- Clamps a rubber skirt against the inner face of a crawler's side plate, round the end of a cleaning roller.
- It must come off downward with the roller in place, because the roller can only drop out after it.
- Datum: x = 0 at the roller's axis, z up from the floor.
- Roller shaft here: 18 mm across, at z = 33 when new and z = 28 when its fins are worn.
- Two M4 countersunk screws, 14 mm long, come from outside at x = ±31.6, z = 24. They pass 8 mm of plate and 2.5 mm of spacer. No tool reaches the inner side.
- Chamber walls at x = ±37.
- The turning fins begin 6.5 mm from this part's clamping face.
- Wet, gritty, must not rust.
- Quantity: 48 a year.

No spanner fits behind the plate, so this part has to be its own nut. It is 3.04 mm stainless 316, laser-cut, with two M4 threads made in a jig. A 14 mm screw passes 10.5 mm of plate and spacer and fills the thread.

The shape is a U, open at the top, so it slides up past the shaft and drops away again. The slot is 22 mm wide and its round bottom is centred at z = 28. With the roller fully lowered, the 18 mm shaft still has 2 mm all round.

The outline is 73 x 17 mm, 0.5 mm clear of each chamber wall. A 4 mm web under the slot joins the two arms, so the clamp goes in as one piece. At 3.04 mm thick it stays about 3.5 mm from the fins.

The part in build123d (millimetres):

```python
"""Skirt yoke. Clamps a corner skirt to the side plate.
Drawn flat: y points up from the screws' line, 24 above the floor, and z runs through the thickness toward the side plate."""

from build123d import *

PLATE_END = 265
PLATE_BOTTOM = 13
CORNER_SKIRT_TOP, JOURNAL_SLOT_W, YOKE_L, YOKE_H, YOKE_SCREW_Z = 45, 22, 73, 17, 24
STRIP_T = 3.04
ROLLER_X = 228
ROLLER_Z = 33
ROLLER_DROP = 5
BLOCK_L = 52
BLOCK_PLAY = 0.3
SIDES = (-1, 1)
YOKE_SCREW_XS = [way * (BLOCK_L / 2 + BLOCK_PLAY / 2 + PLATE_END - ROLLER_X) / 2 for way in SIDES]


def journal_slot():
    """Lets a corner skirt and its yoke up past the roller's journal, and the roller down as it wears."""
    with BuildSketch() as slot:
        with Locations((0, ROLLER_Z - ROLLER_DROP - YOKE_SCREW_Z + CORNER_SKIRT_TOP / 2)):
            SlotCenterToCenter(CORNER_SKIRT_TOP, JOURNAL_SLOT_W, rotation=90)
    return slot.sketch


with BuildPart() as yoke:
    with BuildSketch():
        with Locations((0, PLATE_BOTTOM + YOKE_H / 2 - YOKE_SCREW_Z)):
            RectangleRounded(YOKE_L, YOKE_H, 3)
        add(journal_slot(), mode=Mode.SUBTRACT)
        with Locations(*[(x, 0) for x in YOKE_SCREW_XS]):
            Circle(4 / 2, mode=Mode.SUBTRACT)
    extrude(amount=STRIP_T)

result = yoke.part
```
